The fixed body of a latching emergency stop, 20,000 a year. Heights are from the panel's outer face.

- Panel: 3 mm thick, 22.5 mm hole, 3.2 mm notch reaching 13 mm from the centre; M22 x 1.5 nut, 5 mm high. A 1 mm flat seal, 30 mm wide, is to be squeezed to 0.8 mm.
- Striker: 10.6 mm round, foot at −6.5, slides down 6 mm; its lips sweep 6.6 mm radius, down to height 2.4.
- Two opposed catches, 5.9 mm square, centred at height 6, slide radially; their springs seat at radius 12.25.
- A nylon retainer disc, 2 mm thick, lies over the catches at 9.1. It must be fixed for good and watertight.
- Head: roof at 29, inside radius 14.4, stroke 6 mm. Two opposed lugs, 2 mm wide, hang to 21 at radius 12.3 to 14.9. They start at 90° to the line of the catches and turn 70° clockwise, seen from above.

This body ends the stroke under a 250 N blow.

One nylon moulding does it: a threaded shank with its key, a flange, a tube for the striker and a collar. Two slides form thread and key, and the core draws straight out.

The collar ends at height 23, so the head's roof lands on it after 6 mm. Two notches let the lugs sweep 70° and stop them at each end. They leave about 68 mm² of rim: 250 / 68 = 3.7 MPa. The notches are 0.5 mm deeper than the lugs reach, so the lugs never take the blow.

The collar's bore is plain, with 0.8° of draft and no undercut. The retainer can be pushed in tight and laser-welded all round through the wall, so the nylon is a black that passes the beam.

Two channels, 6.2 mm wide, guide the catches. The striker's tube is separate from the shank, with 1.5 mm of wall, so there is no thick lump behind the thread.

CAD program (build123d, mm):

```python
"""Stop body."""

from contextlib import contextmanager
from math import cos, radians, sin, tan
from build123d import *

DRAFT = 0.6
PLAY = 0.15
WALL = 3
NOTCH_W = 3.2
SHANK_R = 11
SHANK_END = -10.5
SQUEEZED = 0.8
HEAD_R = 16
HEAD_ROOF = 29
STOP_STROKE = 6
TWIST = 70
HEAD_LUGS = 21
COLLAR_R, COLLAR_BORE, STOP_FLOOR, STOP_BORE, STOP_TUBE = 14.1, 12.4, 3, 5.4, -6
CATCH = 5.9
LIP_ROOM = 6.8
RETAINER_Z = 9.1
CUT = Mode.SUBTRACT


@contextmanager
def drafted(z0, z1, mode=Mode.ADD, angle=DRAFT, plane=Plane.XY):
    """A sketch at height z0, extruded to z1 and narrowing on the way by the draft angle."""
    base = plane.offset(z0)
    with BuildSketch(base) as sketch:
        yield sketch
    solids = [Solid.extrude(face, base.z_dir * (z1 - z0)) for face in sketch.sketch.faces()]
    if angle:
        solids = [s.draft(s.faces().filter_by(base, reverse=True), base, angle if z1 > z0 else -angle) for s in solids]
    add(solids, mode=mode)


@contextmanager
def turned(mode=Mode.ADD):
    """A sketch in radius and height, revolved about z."""
    with BuildSketch(Plane.XZ) as sketch:
        yield sketch
    revolve(sketch.sketch, Axis.Z, mode=mode)


def outline(*points):
    Polygon(*points, align=None)


def rectangles(w, h, *places, mode=Mode.ADD):
    with Locations(*places):
        Rectangle(w, h, mode=mode)


def shank_key():
    """The key that lies in the panel hole's notch."""
    with drafted(-0.1, 0.2 - WALL, angle=0):
        rectangles(2.5, NOTCH_W - 2 * PLAY, (SHANK_R + 0.4, 0))


def collar_bore(z, more=0):
    """Radius and height of a point on the collar's plain, drafted bore."""
    return COLLAR_BORE + more + (z - STOP_FLOOR) * tan(radians(0.8)), z


top, swept = HEAD_ROOF - STOP_STROKE, radians(TWIST)
with BuildPart() as p:
    with drafted(STOP_FLOOR, RETAINER_Z):  # channels for the catches
        Rectangle(2 * COLLAR_BORE + 0.4, CATCH + 3.5)
        Rectangle(2 * COLLAR_R, CATCH + 2 * PLAY, mode=CUT)
        Circle(LIP_ROOM + 0.2, mode=CUT)
    with turned() as s:
        outline((9, SHANK_END), (SHANK_R, SHANK_END), (SHANK_R, SQUEEZED), (HEAD_R - 0.3, SQUEEZED), (HEAD_R - 0.3, STOP_FLOOR), (COLLAR_R + 0.25, STOP_FLOOR),
                (COLLAR_R, top), collar_bore(top), collar_bore(STOP_FLOOR),
                (LIP_ROOM, STOP_FLOOR), (LIP_ROOM, STOP_FLOOR - 1), (STOP_BORE + 0.05, STOP_FLOOR - 1), (STOP_BORE - 0.05, STOP_TUBE),
                (6.9, STOP_TUBE), (7, SQUEEZED), (8.85, SQUEEZED))
        fillet(s.vertices().sort_by_distance((HEAD_R, STOP_FLOOR))[0], 1)
    with drafted(top, HEAD_LUGS - STOP_STROKE - 0.5, CUT):  # notches that limit the twist
        with PolarLocations(0, 2):
            outline((0, 8), (8 * sin(swept), 8 * cos(swept)), (20 * sin(swept), 20 * cos(swept)), (0, 20))
        offset(amount=0.95, kind=Kind.INTERSECTION)
    shank_key()

result = p.part
```
